- This bracket carries the hinge of a drop-out fuse holder at the lower end of an outdoor 12 kV insulator.
- Datum: the insulator's axis, at the bracket's middle plane. Front is toward the fuse holder.
- On the axis stands a mild steel sleeve, 26.9 mm outside, reaching 7.5 mm below the datum and 18.5 mm above.
- The hinge's flat deck bears on the underside, held by one M8 bolt 61 mm in front. Two ribs on the deck, 30.4 mm apart and 3 mm high, must stop the hinge from swivelling.
- Silicone covers the first 32 mm. Beyond 77 mm a moving part of the holder passes.
- Worst load, at the hinge's pivot 115 mm in front and 36 mm below: 210 N down (150 N of hook-stick pull, 60 N of contact force) and 58 N toward the insulator.
- Rain, salt, -40 to +40 °C; 20,000 a year.

A flat blank does this job, so the lug is stamped from 6 mm S355, welded to the sleeve on both faces and galvanised with it.

- **Saddle:** the rear end is notched to the sleeve's 26.9 mm and stops 8 mm short of the axis. The lug can then be pushed on from the front, and it touches the sleeve over about 25 mm of arc for the weld.
- **Thickness:** the load bends the lug most at the sleeve: 210 N × 102 mm + 58 N × 36 mm = 23.5 N m. On 30 × 6 mm that is about 130 MPa, against a yield of 355. At 4 mm it would be about 290, which leaves little for closing blows.
- **Width:** 30 mm sits between the hinge's ribs with 0.2 mm a side, so one bolt is enough.
- **Front end:** it stops at 75 mm, clear of the moving holder. That leaves 9.8 mm of metal beyond the 8.4 mm hole, more than the thickness, so the hole can be pierced cleanly.

CAD program (build123d, mm):

```python
"""Lug."""

from build123d import *

BOLT_X = -61
SLEEVE_D = 26.9
BAR_T = 6
LUG_W = 30
LUG_END = -75
CORNER_R = 3
SADDLE_X = 8  # where the lug ends beside its sleeve
BOLT_HOLE = 8.4
end = LUG_END

with BuildPart() as lug:
    with BuildSketch() as plan:
        with Locations((end, 0)):
            Rectangle(-end - SADDLE_X, LUG_W, align=(Align.MIN, Align.CENTER))
        fillet(plan.vertices().group_by(Axis.X)[0], CORNER_R)
        Circle(SLEEVE_D / 2, mode=Mode.SUBTRACT)
        with Locations((BOLT_X, 0)):
            Circle(BOLT_HOLE / 2, mode=Mode.SUBTRACT)
    extrude(amount=BAR_T / 2, both=True)

result = lug.part
```
